- The job: keep a strapped battery pack from sliding on a drone's smooth plastic deck, and soften its seat.
- Pack: flat base 60 x 150 mm, 1.6 kg, lengthwise along the flight direction. A hard landing presses it down with 310 N.
- Strap slots run along both sides of the pack; their near edges are 62 mm apart, with the pad about midway.
- Two screw heads, 5.7 mm across and 1.65 mm high, stand on the pad's long centreline, 68 mm behind its middle and 78 mm ahead of it. The pack must not rest on them.
- Sun, dust and 0 to 40 °C.
- 600 a year, glued by hand to the polycarbonate deck, flat side down, on either side of the aircraft.

Sliding fore and aft is the main risk, so ten ribs run across the pad, each 52 mm long and 6 mm wide at its foot. Under 310 N their feet carry about 0.1 MPa, which is light for rubber.

EPDM stands sun and ozone. A weighed charge is pressed between a ribbed plate and a flat one. The ribs' sides slope by 20 degrees and their tops are rounded, so the pad peels out of the mould.

The sheet is 60 x 140 x 1.5 mm, which leaves about 1 mm to the strap slot on each side. Ribs of 2.4 mm lift the pack to 3.9 mm, well over the 1.65 mm screw heads. The rear head falls inside the pad's length, so a notch 12 mm wide clears it. The front head lies beyond the edge; that end has the same notch only so that the pad fits either way round.

CAD program (CadQuery, mm):

```python
"""Battery pad."""

import cadquery as cq

PAD_W, PAD_LONG, PAD_T, PAD_R = 60, 140, 1.5, 5
PAD_NOTCH_W, PAD_NOTCH_DEEP = 12, 22
RIB_COUNT, RIB_PITCH, RIB_LONG, RIB_W, RIB_H = 10, 9.6, 52, 6, 2.4

pad = (
    cq.Workplane("XY")
    .box(PAD_W, PAD_LONG, PAD_T, centered=(True, True, False))
    .edges("|Z")
    .fillet(PAD_R)
)
notches = (
    cq.Workplane("XY")
    .pushPoints([(0, PAD_LONG / 2), (0, -PAD_LONG / 2)])
    .box(PAD_NOTCH_W, 2 * PAD_NOTCH_DEEP, PAD_T, centered=(True, True, False))
    .edges("|Z")
    .fillet(2)
)
ribs = (
    cq.Workplane("XY")
    .workplane(offset=PAD_T)
    .rarray(1, RIB_PITCH, 1, RIB_COUNT)
    .slot2D(RIB_LONG, RIB_W)
    .extrude(RIB_H, taper=20)
)

result = pad.cut(notches).union(ribs).faces(">Z").edges().fillet(1.5)
```
